The last but one link of a welding robot: it nods about J5 and carries the J6 drive. Origin where the two axes cross, x along J6 toward the tool, y along J5.

- It turns between cheeks 82 mm apart. At J5's zero a 4 mm setting pin comes through the cheek on the -y side, at x = 50.5, z = 0.
- J5 reducer output at y = 36: 46 mm diameter, six M5 threads on a 27 circle. Peak torque 34 N m.
- Bearing trunnion at y = -38: four M4 on a 46 circle, with a 30 mm bore through which the J6 motor's leads leave.
- J6 motor, with its own shaft seal: 40 mm square, 30 mm pilot, M4 on a 46 circle, face at x = 36, reaching 95 back. A separate cap covers whatever stands out behind x = -30.
- J6 reducer: flange 73, seated at x = 58, body 56, eight M3 on a 65 circle.

The tool load is 6 kg, 200 mm ahead of J5. Keep it light, and keep the J6 grease in. 300 a year.

Four of the six sides carry seats, and all must be true to two crossing axes. A casting would still need machining on each of them, so at 300 a year I mill the body from a 6061 block.

It is 76 wide and 72 high, with a round nose of 78 that clears each cheek by 2 mm. A 56 mm bore takes the motor, whose rounded corners need 53. It leaves walls of 10 and 8 mm.

One 38 mm bore from the trunnion's side does three jobs. It lets the key reach the six J5 screws before the motor goes in, it receives the trunnion's pilot, and it lets the leads out. The screws clamp 7 mm of metal.

Motor and reducer sit on opposite sides of one wall, bored on one axis. The grease room lies between them, with a port above and one below for changing the grease.

CAD program (FreeCAD, mm):

```python
"""Tilting body."""

import math
import FreeCAD as App
import Part
from FreeCAD import Vector

PITCH = {3: 0.5, 4: 0.7, 5: 0.8, 6: 1, 8: 1.25, 10: 1.5, 12: 1.75, 16: 2, 20: 2.5}
TAP_DRILL = {3: 2.5, 4: 3.3, 5: 4.2, 6: 5, 8: 6.8, 10: 8.5, 12: 10.2, 16: 14, 20: 17.5}
CLEAR = {3: 3.4, 4: 4.5, 5: 5.5, 6: 6.6, 8: 9, 10: 11, 12: 13.5, 16: 18}
LEAD_IN = 0.6  # chamfer of seats and spigots
MIDDLE = [(0, 0)]


def plane(origin, x_dir, z_dir):
    return App.Placement(origin, App.Rotation(x_dir, z_dir.cross(x_dir), z_dir, "ZXY"))


def top(z, x=0, y=0):
    return plane(Vector(x, y, z), Vector(1, 0, 0), Vector(0, 0, 1))


def under(z, x=0, y=0):
    return plane(Vector(x, y, z), Vector(1, 0, 0), Vector(0, 0, -1))


def right(y, x=0, z=0):
    """A face that looks to the robot's right, -y."""
    return plane(Vector(x, y, z), Vector(1, 0, 0), Vector(0, -1, 0))


def left(y, x=0, z=0):
    return plane(Vector(x, y, z), Vector(1, 0, 0), Vector(0, 1, 0))


def front(x, y=0, z=0):
    return plane(Vector(x, y, z), Vector(0, 1, 0), Vector(1, 0, 0))


def back(x, y=0, z=0):
    return plane(Vector(x, y, z), Vector(0, 1, 0), Vector(-1, 0, 0))


def on_face(shape, face, x=0, y=0, above=0):
    place = face * App.Placement(Vector(x, y, above), App.Rotation())
    return shape.transformed(place.toMatrix())


def polar(r, angle):
    return r * math.cos(math.radians(angle)), r * math.sin(math.radians(angle))


def circle_of(pcd, count, start=0):
    return [polar(pcd / 2, start + 360 * k / count) for k in range(count)]


def corners(a, b):
    return [(a / 2, b / 2), (-a / 2, b / 2), (-a / 2, -b / 2), (a / 2, -b / 2)]


def revolved_holes(face, spots, wall):
    """Like holes in one face, whose z points out of the metal; wall lists their radii and heights."""
    points = [(0, 0), *wall, (0, wall[-1][1]), (0, 0)]
    profile = Part.Face(Part.makePolygon([Vector(x, 0, z) for x, z in points]))
    tool = profile.revolve(Vector(0, 0, 0), Vector(0, 0, 1), 360)
    return [on_face(tool, face, x, y) for x, y in spots]


def drilled(face, spots, d, depth, through=False):
    """Through holes run out 1 past their depth."""
    return revolved_holes(face, spots, [(d / 2, 0), (d / 2, -depth - through)])


def tapped(face, spots, m, depth, through=False):
    if through:
        return drilled(face, spots, m, depth, True)
    drill_r, drill_depth = TAP_DRILL[m] / 2, depth + 2 * PITCH[m]
    return revolved_holes(face, spots, [(m / 2, 0), (m / 2, -depth), (drill_r, -depth), (drill_r, -drill_depth)])


def clearance(face, spots, m, depth):
    return drilled(face, spots, CLEAR[m], depth, True)


def seat(face, d, depth, spots=MIDDLE):
    """A close bore with a lead-in."""
    return revolved_holes(face, spots, [(d / 2 + LEAD_IN, 0), (d / 2, -LEAD_IN), (d / 2, -depth)])


def zero_hole(face, spot, d, depth, through=False):
    """Each of J1 to J5 has a pair of these; a setting pin enters both when the axis stands at its zero."""
    return drilled(face, [spot], d, depth, through)


def pocket(face, d, depth, spots=MIDDLE):
    return drilled(face, spots, d, depth)


def cut(part, *groups):
    """Takes groups of holes out of the part."""
    for holes in groups:
        part = part.cut(holes).removeSplitter()
    return part


def boss(face, d, height):
    """Round boss that stands on a face."""
    return on_face(Part.makeCylinder(d / 2, height), face)


def block(face, length, width, height):
    return on_face(Part.makeBox(length, width, height, Vector(-length / 2, -width / 2, 0)), face)


SERVO_100W_SPOTS, SERVO_100W_M = circle_of(46, 4, 45), 4  # flange screws
SERVO_100W_PILOT, SERVO_100W_PILOT_L = 30, 2.5

J5_UNIT_OUT_D, J5_UNIT_OUT_SPOTS, J5_UNIT_OUT_M = 46, circle_of(27, 6), 5
J6_UNIT_OD, J6_UNIT_SPOTS, J6_UNIT_M = 73, circle_of(65, 8, 180 / 8), 3
J6_UNIT_BODY, J6_UNIT_BEHIND = 56, 10  # body behind the flange
FACE_GROOVE = (1.15, 2)
J5_ZERO_X = 50.5
BODY_W, BODY_H, BODY_CORNER = 76, 72, 16  # tilting body
BODY_BACK, BODY_STEP, BODY_NOSE, BODY_NOSE_D = -30, 44, 80, 78
J6_MOTOR_X, J6_UNIT_X, J5_OUT_Y = 36, 58, 36
MOTOR_ROOM = pocket(back(BODY_BACK), 56, J6_MOTOR_X - BODY_BACK)
J6_MOTOR_SEAT = seat(back(J6_MOTOR_X), SERVO_100W_PILOT, SERVO_100W_PILOT_L + FACE_GROOVE[0])  # the motor's pilot presses an O-ring on its floor
J6_FLOOR_X = J6_UNIT_X - J6_UNIT_BEHIND - 0.1  # the O-ring in the reducer's back bears on this floor, inside the motor's screws
J6_SHAFT_HOLE, J6_GREASE_ROOM = pocket(back(J6_MOTOR_X), 22, J6_FLOOR_X - J6_MOTOR_X), pocket(front(J6_FLOOR_X), 31, 6)
J6_PORT_FACES = [top(BODY_H / 2 - 1, BODY_STEP), under(1 - BODY_H / 2, BODY_STEP)]  # grease inlet and outlet of J6
J6_PORTS = [
    (
        pocket(face * App.Placement(Vector(0, 0, 5), App.Rotation()), 9, 5),
        tapped(face, MIDDLE, 5, 6),
        drilled(face, MIDDLE, 3, 21, through=True),
    )
    for face in J6_PORT_FACES
]
J6_MOTOR_THREADS = tapped(front(J6_FLOOR_X), SERVO_100W_SPOTS, SERVO_100W_M, J6_FLOOR_X - J6_MOTOR_X, True)
J6_ROOM = seat(front(BODY_NOSE), J6_UNIT_OD + 0.6, BODY_NOSE - J6_UNIT_X)
J6_BORE = seat(front(J6_UNIT_X), J6_UNIT_BODY, J6_UNIT_X - J6_FLOOR_X)
J6_THREADS = tapped(front(J6_UNIT_X), J6_UNIT_SPOTS, J6_UNIT_M, 7)
J5_OUT_SEAT = seat(left(BODY_W / 2), J5_UNIT_OUT_D, BODY_W / 2 - J5_OUT_Y)
J5_OUT_GRIP = 7
J5_OUT_HOLES = clearance(left(J5_OUT_Y), J5_UNIT_OUT_SPOTS, J5_UNIT_OUT_M, J5_OUT_GRIP + 3)
J5_SCREW_ROOM = seat(right(-BODY_W / 2), 38, BODY_W / 2 + J5_OUT_Y - J5_OUT_GRIP)
TRUNNION_THREADS = tapped(right(-BODY_W / 2), circle_of(46, 4, 45), 4, 10)
BODY_ZERO = zero_hole(right(-BODY_NOSE_D / 2), (J5_ZERO_X, 0), 4, 5)
MARK_W, MARK_DEPTH = 2, 1  # J6 stands at its zero when the notches in nose and flange are in line
CAP_SPOTS = corners(56, 52)
CAP_THREADS = tapped(back(BODY_BACK), CAP_SPOTS, 3, 8)

body = block(front(BODY_BACK), BODY_W, BODY_H, BODY_STEP - BODY_BACK)
body = body.makeFillet(BODY_CORNER, [e for e in body.Edges if e.BoundBox.XLength > 1])
body = body.fuse(boss(front(BODY_STEP), BODY_NOSE_D, BODY_NOSE - BODY_STEP)).removeSplitter()
body = cut(body, MOTOR_ROOM, J6_ROOM, J6_BORE, J6_MOTOR_SEAT, J6_SHAFT_HOLE, J6_GREASE_ROOM, J6_MOTOR_THREADS, J6_THREADS, CAP_THREADS)
body = cut(body, *J6_PORTS[0], *J6_PORTS[1])
body = cut(body, J5_OUT_SEAT, J5_OUT_HOLES, J5_SCREW_ROOM, TRUNNION_THREADS, BODY_ZERO)
body = cut(body, [block(back(BODY_NOSE, 0, BODY_NOSE_D / 2), MARK_W, 8, MARK_DEPTH)])

result = body
Part.show(result)
```
